One shaft carries both wheels of a longboard truck. Datum: its middle; the two ends are alike.

- The aluminium arm that holds it is cast round it, then aged at 180 °C. The arm's end faces are 92.5 mm from the datum. The shaft must not turn or slide in it.
- Outward from each face come a 1 mm ring, a 7 mm bearing, a 10 mm spacer, a 7 mm bearing, another 1 mm ring and a 5/16-24 lock nut 6.4 mm high. The bearings have 8 mm bores and slide on by hand.
- The wheel's outer face is 131 mm from the datum. Nothing may stick out past it.
- Load: 500 N at each wheel's centre, 105.5 mm out, and 1.5 times that without bending.
- Rain and road grit.
- 100,000 a year.

Bending just outside the arm decides the steel. At 750 N the moment is 750 x 13 = 9,750 Nmm, and on a 7.95 mm journal that is 198 MPa. Hardened and tempered 42CrMo4 carries this with ample reserve.

The shaft is headed to shape, its threads and a knurl on the shank are rolled, the journals are ground, and a zinc flake coat that stands the ageing heat goes on last; how it bears the casting is to be tested. The knurl, drawn plain, stops it turning.

The shank is 8.5 mm thick for 175 mm, so its shoulders lie about 5 mm inside the arm's faces. Aluminium closes in front of them and blocks sliding. The journals are 7.95 mm, for an easy fit in 8 mm bores.

Each thread is 10 mm long and starts level with the outer bearing's end face, with a short run-out before it, so the nut can clamp the stack. At 255 mm overall, the tips pass the nuts by 2.6 mm and stay 3.5 mm inside the wheel faces.

CAD program (OpenSCAD, mm):

```openscad
// Axle.

$fn = 96;

axle_l = 255;
axle_d = 8.5;
journal_d = 7.95;  // journal for 608 bearings
axle_shank = 175;
axle_thread_d = 7.94;  // 5/16-24
axle_thread_l = 10;
run_out = 1.7;
unf24 = 25.4 / 24;
pitch_d = axle_thread_d - 0.65 * unf24;

function both_ends(half) = concat(
    half,
    [for (i = [len(half) - 1 : -1 : 0]) [half[i][0], -half[i][1]]]
);

tip = axle_l / 2;
thread = axle_l / 2 - axle_thread_l;
end = [
    [axle_d / 2, axle_shank / 2],
    [journal_d / 2, axle_shank / 2 + 0.5],
    [journal_d / 2, thread - run_out],
    [pitch_d / 2, thread - run_out + 0.5],
    [pitch_d / 2, thread],
    [axle_thread_d / 2, thread],
    [axle_thread_d / 2, tip - 0.7],
    [axle_thread_d / 2 - 0.7, tip],
    [0, tip]
];

module axle() {
    rotate_extrude()
        polygon(both_ends(end));
}

axle();
```
